- Holds the stator in a robot wrist joint and passes its heat to the housing. Motor and brake torque: 0.4 N m each.
- Datum: output seam, z toward the cap; angles from the housing's branch.
- Housing bore Ø66; heat may pass at z 49 to 58.
- Gear cover: face at z = 49, four M3 threads on Ø58 at 45° and every 90°, reached from the cap's side.
- Stator: Ø50, z 54 to 62; windings Ø46.8, z 50 to 66; it has no screw holes.
- Rear bearing 20 × 27 × 4 at z 67.1, free to slide, with a spring washer 1.4 high behind it.
- Brake plate at z = 72.5: three M2.5 on Ø55.5 at 90°, 210° and 330°. Board posts: the same circle, at 60°, 180° and 300°.
- A ten-wire harness passes at 0°, outside the stator and down to the branch at z = 54; its plug, 23 × 5.5 × 2.2, comes up the same way on end once the carrier is in. Motor leads leave at 270°.
- 3,000 a year.

Heat decides the material and the fit. The carrier is turned in 6061-T6 and lies in the housing over 9 mm with 0.03 of clearance a side, filled with heat paste. Above that it steps in to Ø61.

The stator is bonded in a Ø50 bore against a small ledge at z = 62, which sets its height. Beyond it the inside narrows to Ø48.8, 1 mm clear of the windings. The end wall is 5.5 thick and bored Ø27, in the same chucking as the stator's seat if the two are to be concentric. It holds bearing and washer, and the brake plate closes the washer in.

The harness runs in a channel 11 wide, with 2 mm of metal left to the stator. A second notch lets the motor leads out. The four M3 heads sit deep, at z = 56.5, so short screws reach the gear cover. Six blind M2.5 threads in the back take brake and posts.

The part in CadQuery (millimetres):

```python
"""Small motor carrier."""

import math
import cadquery as cq

LEAD, EDGE = 0.5, 0.3  # lead-in chamfers
SLIP = 0.03  # clearance of pilots and bonded hubs
PITCH = {2.5: 0.45, 3: 0.5, 4: 0.7, 5: 0.8, 6: 1.0}
CLEAR = {2.5: 2.7, 3: 3.4, 4: 4.5, 5: 5.5, 6: 6.6}
COUNTERBORE = {2.5: 5.0, 3: 6.0, 4: 7.5, 5: 9.0}
TAP_RUNOUT = 2  # drilled beyond a blind thread
DRILL_POINT = 140
HUB_LIP = 3
ROLLER_Z, ROLLER_W = 5.5, 10  # crossed roller bearing
CUP_Z = ROLLER_Z + ROLLER_W + HUB_LIP + 1
COVER_T = 5
POST_PCD = 55.5
POST_TURN = 60
BRAKE_TURN = 90
BOARD_DEPTH = 9.5
CARRIER_THREAD = 7  # in the motor carrier's back
CHANNEL_W, CHANNEL_WALL, CHANNEL_CORNER = 11, 2, 4.5  # cable ways in the motor carrier
BRANCH_TURN, MOTOR_TURN = 0, 270
REAR_BEARING_D = 27  # 6704

dia = 80
length = 98  # seam to the cap's seat
branch_z = 54
gear_depth, spline_width = 18.5, 6
motor_d, motor_stack, motor_winding, motor_rim = 50, 8, 4, 1.6
carrier_land = 9  # the length over which the motor carrier lies in the housing, on heat paste
carrier_screw = 12
post = 16  # standoffs under the board

bore = dia - 14
carrier_pcd = bore - 8
cover_z = CUP_Z + gear_depth + spline_width
carrier_z = cover_z + COVER_T
land_top = carrier_z + carrier_land
stack_z = carrier_z + 1 + motor_winding
stack_top = stack_z + motor_stack
winding_d = motor_d - 2 * motor_rim
brake_z = length - BOARD_DEPTH - post
carrier_seat = cover_z + 0.5 + carrier_screw


def tapped(d, depth, runout=TAP_RUNOUT):
    """The room of a tapped hole below z = 0, with the drill's run-out and point."""
    drill = d - PITCH[d]
    floor = -depth - runout
    point = drill / 2 / math.tan(math.radians(DRILL_POINT / 2))
    return (
        cq.Workplane("XZ")
        .polyline([(0, 0), (d / 2, 0), (d / 2, -depth), (drill / 2, -depth), (drill / 2, floor), (0, floor - point)])
        .close()
        .revolve(360, (0, 0), (0, 1))
    )


outside, stator, room = bore / 2 - SLIP, (motor_d + 0.05) / 2, winding_d / 2 + 1
back, rear = (bore - 5) / 2, REAR_BEARING_D / 2
ceiling = stack_top + motor_winding + 1

carrier = (
    cq.Workplane("XZ")
    .polyline([
        (stator, carrier_z), (outside, carrier_z),
        (outside, land_top - EDGE), (outside - EDGE, land_top),
        (back, land_top), (back, brake_z),
        (rear, brake_z), (rear, ceiling),
        (room, ceiling), (room, stack_top), (stator, stack_top),
    ])
    .close()
    .revolve(360, (0, 0), (0, 1))
    .faces("<Z").edges().chamfer(LEAD)
    .faces(">Z").edges().chamfer(EDGE)
)

# Direction, inner radius and floor of the harness's channel and of the notch for the motor leads
for turn, radius, floor in (
    (BRANCH_TURN, motor_d / 2 + CHANNEL_WALL, branch_z - 1.5),
    (MOTOR_TURN, winding_d / 2 - 3, stack_top + 0.5),
):
    channel = (
        cq.Workplane("XY")
        .box(30, CHANNEL_W, brake_z - floor, centered=(False, True, False))
        .edges("|Z").fillet(CHANNEL_CORNER)
        .translate((radius, 0, floor))
        .rotate((0, 0, 0), (0, 0, 1), turn)
    )
    carrier = carrier.cut(channel)

top = cq.Workplane("XY", origin=(0, 0, brake_z))
carrier = (
    carrier.copyWorkplane(top)
    .polarArray(carrier_pcd / 2, 45, 360, 4)
    .cboreHole(CLEAR[3], COUNTERBORE[3], brake_z - carrier_seat)
)

thread = tapped(2.5, CARRIER_THREAD).val()
for turn in (POST_TURN, BRAKE_TURN):
    threads = top.polarArray(POST_PCD / 2, turn, 360, 3).eachpoint(lambda loc: thread.moved(loc), True)
    carrier = carrier.cut(threads)

result = carrier
```
